- Covers the right side of a robot's yaw servo and holds a circuit board. Datum: the wheel axle ahead; x back, y right, z up (mm).
- Servo: yaw axis x 90.5, case to y 20.1. M2.5 threads above and below at y 17.3: x 72.5 under a frame (face z ±21.5, reaching x 77.5 and y 21), x 94.5 bare (±19.5). Within y 14 its core and turning discs stand higher, up to z ±26.
- Board: 36 × 38 × 1.6, centre x 57, parts facing inward at y 32, holes x 43 and 71, z −15. Plugs and battery leads leave upward, a ribbon downward. A port 10 × 6 in the outer wall, at x 63, z −3, opens to its back.
- Top, z 23: cable clamp at x 57, y 29.8; plug saddle, screw x 41, peg x 46, y 37.5.
- Bottom, z −23: belly cover, screws (46, 38) and (78, 29), pushing up to 35 N.
- Room: wheel from y 45; ahead, a drum of radius 35.5 to y 42, then 40. Behind, a fork swings ±65°, 31 from the yaw axis, its legs at z ±26.
- Dry rubble; 18 a year.

This is a thin shell full of bosses, posts and notches, wanted 18 times a year, so I print it in nylon powder, where such detail needs no tool.

Its outline fills the room beside the wheel, widest at y 44 next to the board, then tapers round the yaw axis so that the fork can swing past. The skin is 1.8 mm; roof and floor are 2 mm and stop at z ±23, 3 mm clear of the fork's legs.

The inboard side is open. The board goes in from there with its leads already on and is screwed to two posts. The roof is cut away above its sockets, so plugs go straight in, and a notch lets the battery leads slide in with the board. A sloping seat with a tongue takes the cable clamp.

Four tabs share the servo's own screws. The rear pair has 1.5 mm pads, because the frame doesn't reach that far. Bosses with 1.7 mm pilots take the saddle's and belly cover's screws.

The part in CadQuery (millimetres):

```python
"""Right cheek."""

import math

import cadquery as cq

LINK = 90.5
SERVO_W = 40.2
SERVO_NOSE = 13
FLANGE_Z = 19.5
SIDE_HOLES = [(x, y) for x in (4, -18) for y in (-17.3, 17.3)]
SHEET = 2
M25_CLEAR = 2.7
TAPPING_PILOT = 1.7
FRAME_W = 42
FRAME_TIP = -13
TRUNK = 5
CLAMPED = 0.9
CLAMP_Z = (-3, 5)
CLAMP_HALF = 8.2
CLAMP_FLARE = 5.4
CLAMP_SEAT, CLAMP_SLOPE, CLAMP_EAR, CLAMP_EAR_T, CLAMP_SCREWS = 3.6, 30, 2.6, 2, [(-5.8, 0), (5.8, 0)]  # its screws slope, so a driver clears the far cheek
CHEEK = [(36, 38), (43, 43.2), (57, 44), (86, 33), (108, 20), (110, 14.6)]
CHEEK_Z, CHEEK_WALL, CHEEK_ROOM_Z = 23, 1.8, 21
PORT_AT, PORT_L, PORT_D = (63, -3), 10, 6
PCB_T = 1.6
CARD_X = 57
CARD_Y = 32
CARD_Z = 0
CARD_HOLES = [(-14, -15), (14, -15)]
OUTLETS = (-12, 12)
OUTLET_PLUG = (6.85, 7.7, 8.3)
MOUTH = 2.2
RIBBON_PLUG = 20
PACK_NOTCH = (68.8, 35.5)  # where the pack's leads pass the cheek's roof, side by side
CHEEK_CLAMP = (CARD_X, CARD_Y - MOUTH, CHEEK_Z)  # straight over the trunk's socket
SKID_SCREWS = [(46, 38), (78, 29)]
XT60_Y = 37.5
SADDLE_SCREW = 41
SADDLE_PEG = 46


def plan(z):
    """Workplane (x, y) at height z; its normal is +z."""
    return cq.Workplane("XY", origin=(0, 0, z))


def side(y):
    """Workplane (x, z) at y; its normal is -y."""
    return cq.Workplane("XZ", origin=(0, y, 0))


def cross(x):
    """Workplane (y, z) at x; its normal is +x."""
    return cq.Workplane("YZ", origin=(x, 0, 0))


def block(x0, x1, y0, y1, z0, z1):
    return cq.Workplane("XY", origin=(x0, y0, z0)).box(x1 - x0, y1 - y0, z1 - z0, centered=False)


def rounds(plane, spots, d, length):
    """Posts, or tools for holes, from a plane along its normal."""
    return plane.pushPoints(spots).circle(d / 2).extrude(length)


def outline(points, corners):
    """A polygon with rounded corners (x, y, r)."""
    wire = cq.Wire.makePolygon([cq.Vector(x, y, 0) for x, y in points], close=True)
    for x, y, r in corners:
        spot = cq.Vector(x, y, 0)
        vertex = min(wire.Vertices(), key=lambda v: (v.Center() - spot).Length)
        wire = wire.fillet2D(r, [vertex])
    return wire


def slab(wire, half):
    """A flat outline, extruded from -half to half."""
    return plan(-half).add(wire.translate(cq.Vector(0, 0, -half))).toPending().extrude(2 * half)


CLAMP_BORE = CLAMPED * TRUNK


def clamp_face(at):
    """The sloping face on which a trunk clamp is screwed; at lies on the trunk's axis."""
    x, y, z = at
    slope = math.radians(90 - CLAMP_SLOPE)
    return cq.Plane(origin=(x, y + CLAMP_SEAT, z), xDir=(1, 0, 0), normal=(0, -math.sin(slope), math.cos(slope)))


def clamp_edge(up, out=0):
    """(y, z) from the trunk's axis, of a point so far up that face and out from it."""
    return clamp_face((0, 0, 0)).toWorldCoords((0, up, out)).toTuple()[1:]


def clamp_flare(at):
    top = CLAMP_Z[1]
    return (
        cq.Workplane("XZ")
        .polyline([(0, top - 1), (CLAMP_BORE / 2 - 0.1, top - 1), (CLAMP_FLARE / 2, top), (0, top)])
        .close()
        .revolve(360, (0, 0, 0), (0, 1, 0))
        .translate(at)
    )


def clamp_seat(body, at):
    """A boss for the clamp's screws, and the tongue that it squeezes the trunk against. Both stand behind the plug's way in."""
    (x, y, z), face, foot = at, clamp_face(at), clamp_edge(-CLAMP_EAR)
    boss = [foot, clamp_edge(CLAMP_EAR), clamp_edge(CLAMP_EAR, -5), (10, -2.5), (10, -5), (7, -5), (4.4, -3.4), (foot[0], -3.4)]
    return (
        body
        .cut(cq.Workplane(face).center(0, 0.15).rect(2 * CLAMP_HALF + 0.6, 2 * CLAMP_EAR + 0.3).extrude(CLAMP_EAR_T))
        .union(cross(x - CLAMP_HALF).polyline([(y + u, z + v) for u, v in boss]).close().extrude(2 * CLAMP_HALF))
        .union(block(x - CLAMP_BORE / 2 + 0.3, x + CLAMP_BORE / 2 - 0.3, y + CLAMP_BORE / 2, y + CLAMP_BORE / 2 + 3, z + CLAMP_Z[0], z + CLAMP_Z[1]))
        .cut(clamp_flare(at))
        .cut(rounds(cq.Workplane(face), CLAMP_SCREWS, TAPPING_PILOT, -5.2))
    )


front, inner, frame_y, frame_z = CHEEK[0][0], CHEEK[-1][1], FRAME_W / 2 + 0.3, FLANGE_Z + SHEET
corners = [(*c, r) for c, r in zip(CHEEK, (3, 6, 30, 40, 4))]
skin = outline([(front, 0), (CHEEK[-1][0], 0), *CHEEK[::-1]], corners)
back, roof = CARD_Y + PCB_T, CHEEK_Z - CHEEK_ROOM_Z
posts = [(CARD_X + x, CARD_Z + z) for x, z in CARD_HOLES]
tabs = [(LINK + x, y) for x, y in SIDE_HOLES if y > 0]

cheek = slab(skin, CHEEK_Z).faces("|Z").edges("not <Y").fillet(2)
cheek = (
    cheek
    .cut(slab(skin.offset2D(-CHEEK_WALL, "intersection")[0], CHEEK_ROOM_Z))
    .cut(block(0, 2 * LINK, -1, inner, -CHEEK_Z, CHEEK_Z))
    .cut(block(0, LINK + FRAME_TIP + 0.5, 0, frame_y, -frame_z, frame_z))
    .cut(block(0, LINK + SERVO_NOSE + 0.5, 0, SERVO_W / 2 + 0.3, -CHEEK_ROOM_Z, CHEEK_ROOM_Z))
    .cut(block(0, tabs[1][0] - 4, 0, frame_y, -CHEEK_Z, CHEEK_Z))
    .cut(block(tabs[1][0] + 5, tabs[0][0] - 5, inner + 2, frame_y + 1, -CHEEK_Z, CHEEK_Z))  # the window between the tabs
    .cut(block(front + 3, CARD_X + OUTLETS[1] + OUTLET_PLUG[0] / 2 + 0.6, frame_y, CARD_Y + 1, CHEEK_ROOM_Z, CHEEK_Z))  # the roof is open over all three sockets
    .cut(block(CARD_X + CLAMP_HALF, PACK_NOTCH[0] + 3, CARD_Y, PACK_NOTCH[1] + 1.5, CHEEK_ROOM_Z, CHEEK_Z))  # the pack's leads slide in here with their board
)
cheek = clamp_seat(cheek, CHEEK_CLAMP)
cheek = (
    cheek
    .cut(block(CARD_X - RIBBON_PLUG / 2, CARD_X + RIBBON_PLUG / 2, 0, back, -CHEEK_Z, -CHEEK_ROOM_Z))  # for the ribbon and the sensor lead
    .cut(block(CARD_X - 4, CARD_X + 4, 0, back + 3.5, -CHEEK_Z, -CHEEK_ROOM_Z))
)
for post, wall_y in zip(posts, (42, 37.4)):
    cheek = cheek.union(rounds(side(wall_y), [post], 5.5, wall_y - back))
cheek = cheek.intersect(slab(skin, 2 * CHEEK_Z))
for level, spots, way in ((CHEEK_Z, [(SADDLE_SCREW, XT60_Y)], -1), (-CHEEK_Z, SKID_SCREWS, 1)):  # bosses for the saddle and the skid
    cheek = cheek.union(rounds(plan(level + way), spots, 5.4, way * 5))
    cheek = cheek.cut(rounds(plan(level), spots, TAPPING_PILOT, way * 5))
cheek = cheek.cut(rounds(plan(CHEEK_ROOM_Z), [(SADDLE_PEG, XT60_Y)], 2.4, roof))
cheek = cheek.cut(rounds(side(back), posts, TAPPING_PILOT, -3.9))
for way in (1, -1):  # the rear tabs stand on the servo's flanges
    cheek = cheek.union(rounds(plan(way * FLANGE_Z), tabs[:1], 5.2, way * SHEET))
cheek = cheek.cut(rounds(plan(-CHEEK_Z), tabs, M25_CLEAR, 2 * CHEEK_Z))
cheek = cheek.cut(side(back).center(*PORT_AT).slot2D(PORT_L, PORT_D).extrude(-15))

result = cheek
```
